A sliding current brush 40 mm wide runs in an open channel in an insulating block 66 mm wide and 52 mm high, and the channel needs closing. From the block's top edge and centre line, M3 threads lie 26.5 mm to each side at 6 and 46 mm down, and the block's own fixing screws, with 7 mm heads sunk 7 mm deep, lie 26.5 mm to each side at 22 mm down; these must come out with the channel still closed. The brush's lower end is 32 mm down when new and 26 mm down when worn out, which a technician must be able to see; a 9.6 mm spigot reaches 4 mm below that end, inside the spring; the brush may touch this part, whereas the fixing screws are joined to the frame and must stay clear of it. The yearly need is 2,000.

The brush's spring pushes along the channel, not against its cover, so a flat 1 mm sheet of DC01 is stiff enough. It has the block's outline, 66 x 52 mm with 2 mm corners, and four M3 screws hold it.

Two 8 mm holes let the fixing screws pass, so the loaded block comes off in one piece. Their heads sit 7 mm below the lid, which keeps frame and brush circuit apart even when the brush touches the steel.

A slot 5 mm wide and 12 mm high is centred on the new brush's lower end, so it runs from 26 to 38 mm down. After 6 mm of wear the brush's broad end no longer shows in it, only the spring with the spigot between its coils, and nobody has to measure. Laser cutting makes outline, holes and slot in one pass; zinc plating protects them.

The model, in build123d:

```python
"""Holder lid. The origin lies midway between the fixing screws, 22 mm below the top edge, on the face against the block; y points up."""

from math import cos, radians, sin
from build123d import *

CLEAR = {3: 3.4, 4: 4.5, 5: 5.5, 6: 6.6}
PIVOT_Z = 168
TABLE_T = 6
TABLE_Z = 204
FLANGE_Z = TABLE_Z - TABLE_T
BRUSH_L = 40
HOLDER_W = 66
HOLDER_TOP = 22
HOLDER_BOTTOM = -30
HOLDER_SCREW_X = 26.5
HOLDER_BORE = 8
LID_SCREW_IN = 6
WEAR_SLOT = (5, 12)
BRUSH_END = FLANGE_Z - PIVOT_Z - BRUSH_L
THIN = 1
CUT = Mode.SUBTRACT


def polar(r, angle):
    return r * cos(radians(angle)), r * sin(radians(angle))


def ring_of(r, count, start=0):
    return [polar(r, start + 360 * k / count) for k in range(count)]


HOLDER_SCREWS = ring_of(HOLDER_SCREW_X, 2)
LID_SCREWS = [(x, y) for x, _ in HOLDER_SCREWS for y in (HOLDER_TOP - LID_SCREW_IN, HOLDER_BOTTOM + LID_SCREW_IN)]

with BuildPart() as lid:
    with BuildSketch():
        with Locations((0, (HOLDER_TOP + HOLDER_BOTTOM) / 2)):
            RectangleRounded(HOLDER_W, HOLDER_TOP - HOLDER_BOTTOM, 2)
        with Locations(*HOLDER_SCREWS):
            Circle(HOLDER_BORE / 2, mode=CUT)
        with Locations(*LID_SCREWS):
            Circle(CLEAR[3] / 2, mode=CUT)
        with Locations((0, BRUSH_END)):  # the brush is worn out when its broad end no longer shows here
            SlotOverall(*WEAR_SLOT[::-1], rotation=90, mode=CUT)
    extrude(amount=THIN)

result = lid.part
```
